This tube carries one rotor of a spraying drone. Distances run outward from the middle of the hinge fitting's end plate.

- Inner end: bonded in a 50.1 mm socket that reaches from 12 to 92 mm. An M5 bolt crosses it at 62 mm, its upper end leaning 11 degrees from the motor's axis toward the nose.
- Outer end: held in a 50 mm split clamp from 610 to 680 mm. A 6 mm peg in the clamp's upper half, at 648 mm, sets the motor upright.
- Motor axis at 752 mm; peak thrust 210 N upward.
- Two power leads, a data cable and an aerial lead run inside. A spray fitting grips the outside from 532 to 572 mm.
- Knocks in the pickup bed, crop strikes, spray.
- 30,000 a year, and the cost of material matters.

The sockets fix the outside at 50 mm and the length at 668 mm; wall and material are free. Carbon would be stiff for its mass, but costs several times as much. I take drawn 7075-T6 with a 1.2 mm wall, which weighs about 345 g.

The worst section is at the cross bolt, whose 5.5 mm holes lie near the top and bottom of the tube. If the socket took no load there, 210 N x 0.69 m = 145 N m would give about 77 MPa. Yield is more than six times that, which leaves room for knocks. The rotor end rises about 5 mm at peak thrust.

It is sawn from stock and drilled in one jig. The jig matters more than the saw: the angle between the bolt's holes and the 6.2 mm peg hole decides whether the motor stands upright. The peg hole goes through the upper wall only.

CAD program (OpenSCAD, mm):

```openscad
// Front right tube.

$fn = 96;

SIDE_ARM = 752;  // from the root's plate to the motor
FRONT_ROLL = 11;
TUBE_D = 50;
TUBE_WALL = 1.2;
TUBE_START = 12;
TUBE_END = 72;
PEG_X = -104;  // clocks the motor mount
PEG_D = 6;
CROSS_BOLT_X = 62;
CLEAR_5 = 5.5;
eps = 0.1;

module tube(d, wall, z0, z1) {
    translate([0, 0, z0])
        linear_extrude(z1 - z0)
            difference() {
                circle(d = d);
                circle(d = d - 2 * wall);
            }
}

// Along z from the root's plate; x is the motor's axis.
module arm_tube_holes(length, roll) {
    // Cross bolt, through both walls
    translate([0, 0, CROSS_BOLT_X])
        rotate([0, 90, roll])
            cylinder(d = CLEAR_5, h = TUBE_D + 2, center = true);

    // Peg, through one wall
    depth = 4;
    translate([TUBE_D / 2 - depth, 0, length + PEG_X])
        rotate([0, 90, 0])
            cylinder(d = PEG_D + 0.2, h = depth + eps);
}

difference() {
    tube(TUBE_D, TUBE_WALL, TUBE_START, SIDE_ARM - TUBE_END);
    arm_tube_holes(SIDE_ARM, 180 - FRONT_ROLL);
}
```
